Your part grips one flat blade of a 5-15P plug and passes 10 A to a pin behind it. One shape must serve both poles: 200,000 a year.

From the socket face, and the middle of the slot:
- Blade: 1.40 to 1.65 mm thick, up to 18.2 deep, through a 2.3 mm slot.
- Pin: 2 × 4 mm, starts at depth 22.6, underside at −3. Its front end is chamfered by 0.6 mm at top and bottom. Its middle is 0.65 mm off the slot's, left on one pole, right on the other.
- Housing room: 5.2 mm wide and 8.9 high at depth 3.5, 6.0 wide and 9.1 high at 14.9, with 2.2 corners. A step there faces rearward; behind it the room is 6.6 wide, from −5 to +5.7.
- Behind 22.7 it is only 3.7 wide, from −4.1 to +3.7, and it ends at 28.05.

The plug must come out at 13 to 67 N, shared by two of these contacts, with friction from 0.2 to 0.5. The pin may push forward with 60 N.

Four leaves share the grip, so each must press with at least 13 / (4 × 0.2) = 16 N. I bend a U from 1.0 mm half-hard brass C260 in a progressive die, with a 0.8 mm throat. At an estimated 57 N/mm a leaf, to be tested, it presses with 17 to 24 N. The 6.4 mm wide base then sees 24.2 × 12.8 × 6 / 6.4 = 290 MPa, below a yield of about 360.

Lips flared by 20° open to 2.3 mm, well over the blade. The leaves are 5.3 mm wide and step to 6.4 at depth 15; these shoulders meet the housing's step. At 6.4 they reach only +4.5, below the front room's roof at +4.55, and would catch the step just in the room's rounded corners, on about 0.23 mm² each: the pin's 60 N would bear there with 60 / 0.46 = 130 MPa, about the strength of the housing's PBT-GF30, and could crush it. So each shoulder rises by a further 0.6 mm, to +5.1, from depth 15 to 17, which the room behind the step has space for. That adds 0.6 mm² a leaf and brings the pressure down to 60 / (2 × 0.83) = 36 MPa. Behind 17 the leaf is 6.4 wide again, so the spring hardly stiffens.

A tail drops from the base and runs back under the pin for a weld, so the spring needs no hole. At 3.4 mm wide it carries the pin offset to either side. Its 2.6 mm neck keeps the weld apart from the flexing base and carries 3.8 A/mm².

CAD program (FreeCAD, mm):

```python
"""Blade contact."""

from math import atan2, copysign, cos, radians, sin
import FreeCAD as App
import Part
from FreeCAD import Vector

c14_z = 1
pin_w = 4
earth_offset = 4
blade_strip = (1, 0.8)
blade_u = (6, 0.8, 9.3, 2.2, 20)
leaf_w, root_w, shoulder_y, notch_r = 5.3, 6.4, 15, 0.3
shoulder_l, shoulder_rise = 2, 0.6  # the shoulders stand above the root, to catch the housing's step
base_y, tail_end, tail_w, neck_w = 22.6, 28, 3.4, 2.6
lip_chamfer = 1.2
power_z = c14_z - earth_offset / 2
leaf_z = power_z - pin_w / 2 + blade_strip[1] + notch_r


def leaf_line(t, bend_r, base_w, throat, throat_y, lip_l, lip_angle):
    """Corner of the base, throat and tip on the middle line of a U's right leaf."""
    corner, flare = (base_w / 2, base_y - t / 2), radians(lip_angle)
    lean = atan2((base_w - throat - t) / 2, corner[1] - throat_y)
    rounding = (bend_r + t / 2) * (cos((flare - lean) / 2) / cos((flare + lean) / 2) - 1)  # what the bend takes off the throat's corner
    x = (throat + t) / 2 - rounding
    return [corner, (x, throat_y), (x + lip_l * sin(flare), throat_y - lip_l * cos(flare))]


def u_line(stock, u):
    leaf = leaf_line(*stock, *u)
    return [(-x, y) for x, y in leaf[::-1]] + leaf


def tail_line():
    """(y, z) along a blade contact's tail: down from the base, and back under the pin."""
    half = blade_strip[0] / 2
    y, z = base_y - half, power_z - pin_w / 2 - half
    return [(y, leaf_z), (y, z), (tail_end, z)]


def strip(points, t, bend_r):
    """The section of a contact strip that is bent along these points, drawn on the XY plane."""
    line = [Vector(*p) for p in points]
    normals = [Vector(a.y - b.y, b.x - a.x).normalize() for a, b in zip(line, line[1:])]

    bends = []
    for corner, n0, n1 in zip(line[1:], normals, normals[1:]):
        r = copysign(bend_r + t / 2, n0.cross(n1).z)  # positive where the strip turns left
        middle = (n0 + n1).normalize()
        centre = corner + middle * (r / middle.dot(n0))
        bends.append((centre, r, (n0, middle, n1)))

    # out along the left side, back along the right
    half = t / 2
    start = line[0] + normals[0] * half
    edges, here = [], start
    for centre, r, directions in bends:
        a, b, c = [centre + n * (half - r) for n in directions]
        edges += [Part.makeLine(here, a), Part.Arc(a, b, c).toShape()]
        here = c
    for end in (line[-1] + normals[-1] * half, line[-1] - normals[-1] * half):
        edges.append(Part.makeLine(here, end))
        here = end
    for centre, r, directions in reversed(bends):
        a, b, c = [centre - n * (half + r) for n in reversed(directions)]
        edges += [Part.makeLine(here, a), Part.Arc(a, b, c).toShape()]
        here = c
    last = line[0] - normals[0] * half
    edges += [Part.makeLine(here, last), Part.makeLine(last, start)]
    return Part.Face(Part.Wire(edges))


def rounded_box(size, corner, axis, r):
    """A box with its edges along the axis rounded."""
    box = Part.makeBox(*size, corner)
    edges = [e for e in box.Edges if abs(e.tangentAt(e.FirstParameter).dot(axis)) > 0.5]
    return box.makeFillet(r, edges)


def make_blade_contact():
    """A U that presses once a blade spreads it. Its tail takes the weld, away from what flexes; its shoulders stop it in the housing."""
    t, bend_r = blade_strip
    contact = strip(u_line(blade_strip, blade_u), t, bend_r).extrude(Vector(0, 0, root_w + shoulder_rise))
    contact = contact.translated(Vector(0, 0, leaf_z))

    shoulders = rounded_box(
        (2 * root_w, shoulder_y, root_w),
        Vector(-root_w, 0, leaf_z + leaf_w),
        Vector(1, 0, 0),
        t / 2,
    )
    behind_shoulders = rounded_box(
        (2 * root_w, root_w, root_w),
        Vector(-root_w, shoulder_y + shoulder_l, leaf_z + root_w),
        Vector(1, 0, 0),
        notch_r,
    )
    contact = contact.cut(shoulders).cut(behind_shoulders)

    tips = sorted(contact.Faces, key=lambda f: f.CenterOfMass.y)[:2]
    lip_edges = [e for f in tips for e in f.Edges if abs(e.tangentAt(e.FirstParameter).z) < 1e-6]
    contact = contact.makeChamfer(lip_chamfer, lip_edges)

    tail = strip(tail_line(), t, bend_r).extrude(Vector(0, 0, tail_w))
    # x, y, z of the section become y, z, x
    tail.Placement = App.Placement(Vector(-tail_w / 2, 0, 0), App.Rotation(Vector(1, 1, 1), 120))
    contact = contact.fuse(tail).removeSplitter()

    # the tail's neck
    notch = rounded_box(
        (tail_w, tail_w, tail_w),
        Vector(neck_w / 2, base_y + bend_r + notch_r - tail_w, leaf_z - tail_w),
        Vector(0, 1, 0),
        notch_r,
    )
    return contact.cut(notch).cut(notch.mirror(Vector(0, 0, 0), Vector(1, 0, 0))).removeSplitter()


result = make_blade_contact()
Part.show(result)
```
